The control electronics of a stair climber sit in an aluminium box with a flat, 3 mm lid. Splashed water must stay out (IPX4), and the lid is opened only for service.

From the centre of the box:
- The opening is 118 x 95 mm with 9 mm corner radii.
- Around it is a recess 128 mm long and 104 mm wide, 2 mm below the lid. It is open at the two long sides.
- At both ends of the recess the lid sits metal to metal.
- The four M4 lid screws are 69.5 mm from the centre lengthwise, in those end faces.

Design the seal between box and lid. It must stay in place while the lid is off. 300 a year.

The lid lands on metal at both ends, so the squeeze is set by the recess and not by how hard the screws are tightened. A 3 mm sheet in the 2 mm space is pressed by a third, enough to follow a milled face and a flat lid.

Closed-cell foam doesn't soak up water, and it is soft enough for four M4 screws to close. Its adhesive back holds it on the box when the lid is off.

The inner edge follows the opening. The outside is 127 x 103.4 mm, which leaves 0.5 mm to the recess at each end and keeps the foam inside the long sides. The band is 4.5 mm wide at the ends and 4.2 mm along the sides. It is one unbroken ring without a joint, and the screws lie outside it, so no hole goes through the seal. It is cut flat from sheet.

The model, in CadQuery:

```python
"""Box gasket, before it is pressed. The centre of the box lies at x = 725, y = 0; x runs lengthwise, and z = 0 is the face on the recess's floor."""

import cadquery as cq

BOX_X = (650, 800)
BOX_SIDE = 4.5
BOX_END = 16
GASKET_T = 3
GUIDE_Y = 52

BOX_L = BOX_X[1] - BOX_X[0]
BOX_MID = sum(BOX_X) / 2
REBATE_L = BOX_L - 22


def box_plan(length, width, radius):
    return cq.Sketch().rect(length, width).vertices().fillet(radius).reset()


def box_room():
    return box_plan(BOX_L - 2 * BOX_END, 2 * (GUIDE_Y - BOX_SIDE), 9)


plane = cq.Workplane("XY", origin=(BOX_MID, 0, 0))
room = plane.placeSketch(box_room()).extrude(GASKET_T)
gasket = (
    plane.placeSketch(box_plan(REBATE_L - 1, 2 * GUIDE_Y - 0.6, 6))
    .extrude(GASKET_T)
    .cut(room)
)

result = gasket
```
